- Closes the electronics box on the back of a walking robot that falls often.
- Datum: the box's rim plane, on the robot's centre line at shoulder height; y up.
- Rim outline: 100 mm wide at most, from y -47 (82 mm wide) to y 21. Four lugs, each 14 mm wide, rise to y 32 at x ±19 and ±43.
- Posts flush with the rim at x ±42, y 13 and -21 take 2.6 × 10 mm tapping screws.
- Flat leads 1.4 mm thick leave on edge, centred 3 mm beyond the rim: at both sides at y 3.2 and -2.4, and at the bottom at x ±8.4, ±14 and ±19.6. Two lamp wires leave at the top, 31 mm to the robot's left.
- A warm circuit board of 74 × 46 mm lies behind it, centred at y -21.5.
- If the lid catches while the waist turns, 1.37 N m presses on it: about 20 N sideways, 70 mm from the waist's axis.
- 800 a year.

The rim follows the box's lugs and carries eleven lead notches, which a mould forms at no extra work per piece. I use ABS, 1.6 mm thick and 12 mm deep.

The notches are 3 mm wide at the rim and 6 mm deep. The leads are laid in from the open side, and the lid then closes over them with no threading.

Screw heads sit in wells 10.4 mm deep, on a 1.6 mm floor right above the posts. A 10 mm screw therefore has 8.4 mm left for the post. From the outer face it would have to be over 20 mm long.

Six slots of 40 × 2 mm let heat out over the board. The walls have 0.6° of draft, and the outer edge a 0.8 mm chamfer.

The sideways load is the weak point: I estimate that the lid yields somewhere between 1.1 and 1.4 N m at the waist, so full stall must be tested.

The part in build123d (millimetres):

```python
"""Backpack lid."""

import functools
from build123d import *

PLUG_Y = 3.2
CLEAR_26 = 2.8
WALL = 1.6
DRAFT = 1
PACK_X, PACK_LOW_X, PACK_TOP, PACK_WAIST, PACK_LOW = 50, 41, 21, -24, -47
LID_DEPTH = 12
LUG_XS, LUG_W, LUG_TOP = (19, 43), 14, 32
LID_SCREWS = [(s * 42, z) for s in (-1, 1) for z in (13, -21)]
BOARD_Z = -21.5
BUS_PITCH = 5.6
CHAINS = ("trunk", "hip", "thigh", "ankle", "elbow", "shoulder")        # of each side, from the middle outward
BUS_X = {chain: (k + 0.5) * BUS_PITCH for k, chain in enumerate(CHAINS)}
LEG_CHAINS, ARM_NOTCH_Z = CHAINS[1:4], {"elbow": PLUG_Y, "shoulder": PLUG_Y - BUS_PITCH}
NOTCH_W, NOTCH_DEPTH, LAMP_NOTCH_X = 3, 6, 31
Z = Vector(0, 0, 1)
ON_Z = (Align.CENTER, Align.CENTER, Align.MIN)


def symmetric(corners):
    """An outline about the y axis, from the corners (x, y, radius) of its right half, going up."""
    corners = [*corners, *[(-x, y, r) for x, y, r in reversed(corners)]]
    with BuildSketch() as sketch:
        Polygon(*[c[:2] for c in corners], align=None)
        for x, y, radius in corners:
            fillet(sketch.vertices().sort_by_distance((x, y, 0))[0], radius)
    return sketch.sketch


def pack_outline(inset=0.0):
    inner, outer = LUG_XS
    half, top, lug = LUG_W / 2 - inset, PACK_TOP - inset, LUG_TOP - inset
    return symmetric([(PACK_LOW_X - inset, PACK_LOW + inset, 5 - inset), (PACK_X - inset, PACK_WAIST, 12), (outer + half, lug, 4.5 - inset),
                      (outer - half, lug, 4.5 - inset), (outer - half, top, 1.5 + inset), (inner + half, top, 1.5 + inset),
                      (inner + half, lug, 4.5 - inset), (inner - half, lug, 4.5 - inset), (inner - half, top, 0.6 + inset)])


@functools.cache
def pack_body(depth, inset=0.0):
    """One half of the backpack, from its floor on z = 0 to its rim."""
    with BuildPart() as body:
        extrude(Plane.XY.offset(depth) * pack_outline(inset), depth - inset, dir=-Z, taper=0.6)
        if inset == WALL:
            fillet(body.edges().group_by(Axis.Z)[0], WALL / 3)
    return body.part


def pack_notches():
    """Where the leads of arms, legs and head leave the backpack, on edge through the lid's rim; a tie on each is too big to follow."""
    with BuildPart() as notches:
        with BuildSketch(Plane.XY.offset(LID_DEPTH)):
            with Locations(*[(s * PACK_X, z) for s in (-1, 1) for z in ARM_NOTCH_Z.values()]):
                Rectangle(4 * WALL, NOTCH_W)
            with Locations(*[(s * BUS_X[chain], PACK_LOW) for s in (-1, 1) for chain in LEG_CHAINS], (LAMP_NOTCH_X, PACK_TOP)):
                Rectangle(NOTCH_W, 4 * WALL)
        extrude(amount=NOTCH_DEPTH, dir=-Z, taper=3 * DRAFT)
    return notches.part


def lid_wells(inset=0.0):
    with BuildPart() as wells:
        with Locations(*LID_SCREWS):
            Cone(2.9 + inset, 2.7 + inset, LID_DEPTH - WALL + inset, align=ON_Z)
    return wells.part


with BuildPart() as lid:
    add(pack_body(LID_DEPTH))
    chamfer(lid.edges().group_by(Axis.Z)[0], 0.8)
    add(pack_body(LID_DEPTH, WALL), mode=Mode.SUBTRACT)
    add(pack_notches(), mode=Mode.SUBTRACT)
    add(lid_wells(WALL))
    add(lid_wells(), mode=Mode.SUBTRACT)
    with Locations(*LID_SCREWS):
        Hole(CLEAR_26 / 2)
    with BuildSketch():                                     # vents over the controller
        with Locations((0, BOARD_Z + 3)):
            with GridLocations(0, 5, 1, 6):
                SlotOverall(40, 2)
    extrude(amount=WALL, mode=Mode.SUBTRACT)

result = lid.part
```
